This part closes the rear of a 65 mm water-cooled spindle and brings in water and power. Depths are from the body's rear face.

- Body face, all at radius 26.5 mm: 4 mm water ports at 64 and 116 degrees; M4 threads at 10, 90, 170 and 270 degrees.
- A 42.04 mm bearing seat stands out 5 mm. Screw heads on it reach 10.1 mm, within radius 20.3 mm.
- Two hose fittings: M8 x 1 studs 8 mm long under a hexagon 10 mm across flats. The first 2 mm of each stud is undercut to 6.3 mm and holds an O-ring 6 x 1.5.
- Four-pin socket: 22 mm square flange, M2 x 6 screws on a 17.5 mm square, O-ring 17 x 1, 14 mm insert. Four leads need room to coil behind it.
- Nothing may pass 65 mm across, or 45 mm in depth without the fittings.
- Water is tested at 6 bar and must stay away from the live leads. Outside metal must be earthed.
- Dusty workshop; 3,000 a year.

Water and live leads share this cap, so the metal between them comes first. The water runs in two 4 mm holes at radius 26.5 mm, straight from fitting to port. The wiring room is 42.2 mm across where it fits over the seat and narrows to 34 mm behind, which leaves 3.1 mm of wall or more along the holes and 1.6 mm beside the ports' seals.

Each port has a recess 0.75 mm deep for a 1 mm O-ring, a 25% squeeze. One M4 screw sits midway between the ports to keep both joints shut. With the screws at uneven angles, the cap fits only one way. At that radius the fittings' corners reach 32.3 mm, inside the 32.5 allowed.

Beside the fitting's O-ring the outer wall thins to about 0.9 mm toward the chamfered rim: 0.6 x 4.35 / 0.9 = 2.9 MPa.

A 3 mm boss thickens the floor under the socket to 8 mm, so its M2 holes stay blind and let no drips in.

Every hole runs lengthwise, so the cap is turned from 6061 bar, drilled from both faces and left bare. It has no earth wire of its own, so its earth bond must be measured.

The part in CadQuery (millimetres):

```python
"""Rear cap. The body's rear face is at z = 23, and depths from it run toward -z; the hose fittings seat at z = 0."""

from math import cos, radians, sin, tan
import cadquery as cq

BODY_D = 65
CAP_H = 23
EDGE, LEAD_IN = 0.3, 0.5  # chamfers
PORT_R = 26.5
PORT_ANGLES = (64, 116)
PORT_D = 4
PORT_RING = (5, 1)
SOCKET_RING = (17, 1)
GLAND_DEPTH, GLAND_GRIP = 0.75, 0.1  # recesses squeeze their rings by 25%, and hold them by the rim while the joint is closed
BOSS_D, BOSS_H, SOCKET_HOLE_D = 32, 3, 16
CAVITY_D, CAVITY_AT, WIRE_ROOM_D, WIRE_ROOM_AT = 42.2, 13.5, 34, 5  # 3 or more from the water holes, 1.6 from the ports' O-ring recesses
SOCKET_PITCH = 17.5
FITTING_THREAD = 8
STUD_PITCH = 1
STUD_TAPPED = 9.5
STUD_DRILLED = 11
UNDERCUT_H = 2
SEAL_SEAT_D = 8.7
CAP_SCREW_R, CAP_SCREW_ANGLES = 26.5, (10, 90, 170, 270)  # uneven, so that the cap fits only with its ports on the body's
M4_CLEAR = 4.5
M4_HEAD_HOLE = 8
M4_HEAD_DEPTH = 4.5
M2_TAPPED = 5
M2_DRILLED = 6
COARSE = {2: 0.4, 3: 0.5, 4: 0.7}


def polar(r, angle):
    return (r * cos(radians(angle)), r * sin(radians(angle)))


def barrel(d, start, end, places=((0, 0),)):
    return cq.Workplane("XY", origin=(0, 0, start)).pushPoints(places).circle(d / 2).extrude(end - start)


def cone(d_start, d_end, start, end):
    return cq.Solid.makeCone(d_start / 2, d_end / 2, end - start, pnt=cq.Vector(0, 0, start))


def gland_d(o_ring):
    """The diameter of the recess for an O-ring."""
    hole, cord = o_ring
    return hole + 2 * cord - GLAND_GRIP


def rims(piece, *places):
    """The circular edges about the axis at these (diameter, height)."""
    return piece.edges("%CIRCLE").filter(
        lambda e: any(
            abs(2 * e.radius() - d) + (e.Center() - cq.Vector(0, 0, z)).Length < 1e-3 for d, z in places
        )
    )


def blind_hole(d, depth, drill, drilled):
    """A tapped hole up from the origin, going on at its core size and ending in the drill's point."""
    return (
        cq.Workplane("XZ")
        .polyline([
            (0, 0),
            (d / 2, 0),
            (d / 2, depth),
            (drill / 2, depth),
            (drill / 2, drilled),
            (0, drilled + drill / 2 / tan(radians(59))),
        ])
        .close()
        .revolve(360, (0, 0, 0), (0, 1, 0))
    )


cap = (
    barrel(BODY_D, 0, CAP_H)
    .union(barrel(BOSS_D, -BOSS_H, 0))
    .cut(barrel(SOCKET_HOLE_D, -BOSS_H, CAP_H))
    .cut(barrel(WIRE_ROOM_D, WIRE_ROOM_AT, CAP_H))
    .cut(barrel(CAVITY_D, CAVITY_AT, CAP_H))
    .cut(cone(WIRE_ROOM_D, CAVITY_D, CAVITY_AT - (CAVITY_D - WIRE_ROOM_D) / 2, CAVITY_AT))  # turns the leads inward
    .cut(barrel(gland_d(SOCKET_RING), -BOSS_H, -BOSS_H + GLAND_DEPTH))  # the socket's flange seats on metal, which earths it
)
cap = rims(cap, (BODY_D, CAP_H), (CAVITY_D, CAP_H), (BOSS_D, -BOSS_H), (SOCKET_HOLE_D, WIRE_ROOM_AT)).chamfer(EDGE)
cap = rims(cap, (BODY_D, 0)).chamfer(2 * LEAD_IN)

cap_screws = [polar(CAP_SCREW_R, angle) for angle in CAP_SCREW_ANGLES]
cap = cap.cut(barrel(M4_CLEAR, 0, CAP_H, cap_screws)).cut(barrel(M4_HEAD_HOLE, 0, M4_HEAD_DEPTH, cap_screws))

ports = [polar(PORT_R, angle) for angle in PORT_ANGLES]
fitting_hole = (
    blind_hole(FITTING_THREAD, STUD_TAPPED, FITTING_THREAD - STUD_PITCH, STUD_DRILLED)
    .union(barrel(SEAL_SEAT_D, 0, UNDERCUT_H))
    .union(cq.Workplane(obj=cone(SEAL_SEAT_D + 2 * EDGE, SEAL_SEAT_D, 0, EDGE)))  # leads the O-ring in
    .val()
)
cap = (
    cap.cut(barrel(PORT_D, 0, CAP_H, ports))
    .cut(cq.Workplane("XY").pushPoints(ports).eachpoint(lambda loc: fitting_hole.moved(loc)))
    .cut(barrel(gland_d(PORT_RING), CAP_H - GLAND_DEPTH, CAP_H, ports))
)

socket_hole = blind_hole(2, M2_TAPPED, 2 - COARSE[2], M2_DRILLED).val()  # blind, to keep drips out
cap = cap.cut(
    cq.Workplane("XY", origin=(0, 0, -BOSS_H))
    .rarray(SOCKET_PITCH, SOCKET_PITCH, 2, 2)
    .eachpoint(lambda loc: socket_hole.moved(loc))
)

result = cap
```
